Through this lid a fire cannon's flame sensors look out along the jet. The datum is the centre of the sensor box's open face, 72 x 138 mm with 6 mm corners. M4 tapped holes lie at x ±29, y ±64.5; 4 mm pins stand 4 mm proud at x 0, y ±64.5. A foam gasket fills a rebate from y −60 to 52. Behind the lid sit two slit blocks, 32 x 12 x 10 mm with 3 mm corners: one upright at (−14, 23), one level at (14, 23). Each slit is 28.7 mm long at the block's face and must lie within 0.5 degrees of the box's axes. Each needs a round-ended sapphire window, 34 x 10 x 2 mm, in front. A quartz dome, 20 mm outside and 17 mm inside, stands at (0, −25). Dust and dew must stay out. 400 a year.

The slits set the accuracy, so the lid itself has to locate them. I cut it by laser from 6 mm 6061 plate with its three openings, then mill the seats. The block seats and pin holes are cut in one set-up. The pins are 129 mm apart with 0.03 mm play, which turns the lid by 0.013 degrees at most.

The thickness is a sum: 2 mm for a window sunk flush, 2 mm of web, and 2 mm for the block's seat behind. The web's openings are 30 x 6 mm, longer than the slits, and leave a 2 mm ledge to bond each window on. Window seats have 0.2 mm play for adhesive, block seats only 0.1 mm.

The dome sits in a 20.2 mm seat over a 17 mm hole. Four 4.5 mm holes take the screws. Beyond the gasket the lid rests on bare box at both ends, so foam does not decide its angle.

CAD program (build123d, mm):

```python
"""Sensor lid."""

from build123d import *

pin_d = 4
pin_play = 0.03
sensor_w = 72
sensor_h = 138
sensor_r = 6
lid_t = 6
lid_screw = (29, 64.5)
eyes = ((-14, 23), (14, 23))
slit_turns = (90, 0)
mask_size = (32, 12, 3)
mask_seat = 2
mask_play = 0.1
eye_window, eye_opening, window_t, window_play = (34, 10), (30, 6), 2, 0.2
uv_at = (0, -25)
uv_d = 20
uv_hole = 17
clear = {3: 3.4, 4: 4.5, 5: 5.5, 6: 6.6, 8: 9}
DOWN = (Align.CENTER, Align.CENTER, Align.MAX)


def hole(d, depth):
    Cylinder(d / 2, depth, align=DOWN, mode=Mode.SUBTRACT)


def square(half_x, half_y=None, centre=(0, 0)):
    return [(centre[0] + sx * half_x, centre[1] + sy * (half_y or half_x)) for sx, sy in ((1, 1), (-1, 1), (-1, -1), (1, -1))]


lid_pins = [(0, s * lid_screw[1]) for s in (1, -1)]


def at_eyes(z):
    return Locations(*[Pos(x, y, z) * Rot(0, 0, angle) for (x, y), angle in zip(eyes, slit_turns)])


def sensor_lid_blank():
    with BuildSketch() as blank:
        RectangleRounded(sensor_w, sensor_h, sensor_r)
        with at_eyes(0):
            SlotOverall(*eye_opening, mode=Mode.SUBTRACT)
        with Locations(uv_at):
            Circle(uv_hole / 2, mode=Mode.SUBTRACT)
    return blank.sketch


blank = sensor_lid_blank()
with BuildPart() as part:
    extrude(blank, lid_t)
    with BuildSketch(Plane.XY.offset(lid_t)):
        with at_eyes(0):
            SlotOverall(*(size + window_play for size in eye_window))
        with Locations(uv_at):
            Circle((uv_d + window_play) / 2)
    extrude(amount=-window_t, mode=Mode.SUBTRACT)
    with BuildSketch():
        with at_eyes(0):
            RectangleRounded(mask_size[0] + mask_play, mask_size[1] + mask_play, mask_size[2])
    extrude(amount=mask_seat, mode=Mode.SUBTRACT)
    for d, places in ((clear[4], square(*lid_screw)), (pin_d + pin_play, lid_pins)):
        with Locations(*[(x, y, lid_t) for x, y in places]):
            hole(d, lid_t)

result = part.part
```
